- Carries the drive of a walking toy robot from a clutch in the middle to a crank wheel at each end.
- The two wheels must stand exactly 180° apart without a jig and must not slip.
- Datum: the robot's centre plane. Each nylon wheel is pressed on from its side, and its blind bore ends 17.3 mm out.
- The nylon clutch is pressed on between 0.3 mm on the right and 2.5 mm on the left. Its sleeve, 5 mm outside, reaches 7.5 mm to the right and needs some wall left.
- The wheels' hubs run in bearings 10.5 to 12 mm out.
- Torque 0.15 N m. The crank pins load the wheels with up to 37.5 N, 20.5 mm out.
- Indoors, lightly greased, 100,000 a year.

A round shaft would need a flat or a jig to set the wheels opposite each other. A hexagon holds them at exact sixths of a turn, so the fitter only has to choose the opposite face, and it carries torque by shape.

Across its flats it measures 3 mm, 3.46 mm over the corners. That leaves 0.6 to 0.7 mm of wall in the clutch's 5 mm sleeve.

Torsion gives 150 / 5.1 = 29 MPa. Bending at the bearing gives 37.5 × 9.25 / 2.81 = 123 MPa, even if the hub carries nothing. Soft steel takes both.

The shaft is 34.6 mm long, so both blind bores bottom on it and set the wheels' spacing. Its ends are pointed over 0.5 mm to find the bores.

At this volume it is cut from wire already drawn to the 3 mm hexagon, and one blow in a closed die points its ends, with no machining. A blow could not form the hexagon itself: the shaft is over 11 times as long as it is wide, and friction in the die would keep the steel from filling the corners. It is tumbled, then nickel plated 3 µm against rust.

The model, in CadQuery:

```python
"""Crankshaft."""

import math
import cadquery as cq

CRANKSHAFT = 3
SHAFT_END = 17.3


def crankshaft_profile():
    r = CRANKSHAFT / math.sqrt(3)
    return [(r - 0.45, -SHAFT_END), (r, 0.5 - SHAFT_END), (r, SHAFT_END - 0.5), (r - 0.45, SHAFT_END)]


def make_crankshaft():
    envelope = (
        cq.Workplane("XZ")
        .polyline([(-SHAFT_END, 0), *[(x, r + 0.01) for r, x in crankshaft_profile()], (SHAFT_END, 0)])
        .close()
        .revolve(360, (0, 0, 0), (1, 0, 0))
    )
    return (
        cq.Workplane("YZ")
        .polygon(6, 2 * CRANKSHAFT / math.sqrt(3))
        .extrude(SHAFT_END, both=True)
        .intersect(envelope)
    )


result = make_crankshaft()
```
